Please design the seal for the cable-connector box at the foot of a robot. A steel cover plate, 350 × 200 mm and 6 mm thick, closes an opening of 306 × 156 mm with 15 mm corner radii in a milled cast-iron face. Both are centred on the same point.

Ten M6 screws hold the plate. From that centre they sit at ±164 and ±55 mm along the length, each at ±89 mm across, with two more at ±164 mm on the long centre line. They are tightened until 1.7 mm remains between plate and casting; no metal stop sets this gap.

The box must meet IP65 against dust and wash-down water, indoors, and the plate comes off for service. 300 a year.

Sheet rubber fits a flat, milled joint. I choose EPDM, which stands up to water and ageing, 2 mm thick. In the 1.7 mm gap it is squeezed by 15%, enough to fill the surface without pushing the plate out between screws. Only the rubber holds the plate off the casting, so the screws are tightened evenly, a little at a time. The rubber fills the gap out to the plate's edge and leaves no room for a feeler gauge, so the turns are counted: once all heads just touch the plate and the plate the rubber, each screw gets 0.3 of a turn (108°), which at 1 mm pitch closes the gap from 2 to 1.7 mm.

The outline follows the plate, 350 × 200 mm with 8 mm corners, and the window matches the opening. That leaves a band 22 mm wide all round. The screws run along its middle, and their 6.6 mm holes leave 7.7 mm of rubber on either side, so there is an unbroken seal inside every screw.

One closed piece has no joints to leak, and the screws locate it while the plate goes on. A moulded profile would need a mould, while this shape is cut from sheet in one step.

The part in build123d (millimetres):

```python
"""Connector gasket."""

import math
from typing import NamedTuple
from build123d import *

PITCH = {3: 0.5, 4: 0.7, 5: 0.8, 6: 1, 8: 1.25, 10: 1.5, 12: 1.75, 14: 1.5, 16: 2, 20: 1.5, 24: 3}  # M14 and M20 are fine threads
CLEARANCE = {3: 3.4, 4: 4.5, 5: 5.5, 6: 6.6, 8: 9, 10: 11, 12: 13.5, 16: 17.5, 24: 26}
CUT = Mode.SUBTRACT


def lift(z):
    return Pos(0, 0, z)


def grid(place, xs, ys):
    return [place * Pos(x, y) for x in xs for y in ys]


class Bolts(NamedTuple):
    """A screwed joint. Each seat lies where the thread starts and looks toward the head, which bears grip above it."""
    seats: list
    m: int
    length: int
    grip: float
    sunk: bool = False

    def at(self, place):
        return self._replace(seats=[place * seat for seat in self.seats])

    @property
    def heads(self):
        return [seat * lift(self.grip) for seat in self.seats]

    @property
    def thread(self):
        return math.ceil(self.length - self.grip + 1.6 * PITCH[self.m])


GASKET, GASKET_GAP = 2, 1.7
PANEL_SIZE, PANEL_WINDOW = (350, 200, 6), (306, 156)
PANEL_BOLTS = Bolts(grid(lift(-GASKET_GAP), (-164, -55, 55, 164), (-89, 89)) + grid(lift(-GASKET_GAP), (-164, 164), (0,)), 6, 20, PANEL_SIZE[2] + GASKET_GAP)


def outline(*corners):
    """A face through corners (x, y), or (x, y, radius) where the corner is rounded."""
    ends = []
    for before, corner, after in zip(corners[-1:] + corners[:-1], corners, corners[1:] + corners[:1]):
        here = Vector(*corner[:2])
        if len(corner) < 3:
            ends.append((here,))
            continue
        back, on = (Vector(*before[:2]) - here).normalized(), (Vector(*after[:2]) - here).normalized()
        half, radius = math.acos(back.dot(on)) / 2, corner[2]
        reach = radius / math.tan(half)
        ends.append((here + back * reach, here + (back + on).normalized() * (radius / math.sin(half) - radius), here + on * reach))
    return joined(ends)


def joined(ends):
    """A face from corners (one point) and arcs (three points), with straight lines between them."""
    edges = []
    for this, following in zip(ends, ends[1:] + ends[:1]):
        if len(this) == 3:
            edges.append(Edge.make_three_point_arc(*this))
        if (this[-1] - following[0]).length > 1e-6:
            edges.append(Edge.make_line(this[-1], following[0]))
    return Face(Wire(edges))


def oblong(x0, x1, y0, y1, radius=0):
    return outline(*[(x, y, radius) if radius else (x, y) for x, y in ((x0, y0), (x1, y0), (x1, y1), (x0, y1))])


def centred(width, height, radius=0):
    return oblong(-width / 2, width / 2, -height / 2, height / 2, radius)


with BuildPart() as gasket:
    with BuildSketch():
        add(centred(*PANEL_SIZE[:2], 8))
        add(centred(*PANEL_WINDOW, 15), mode=CUT)
        with Locations(*[seat * lift(GASKET_GAP) for seat in PANEL_BOLTS.seats]):
            Circle(CLEARANCE[PANEL_BOLTS.m] / 2, mode=CUT)
    extrude(amount=GASKET)

result = gasket.part
```
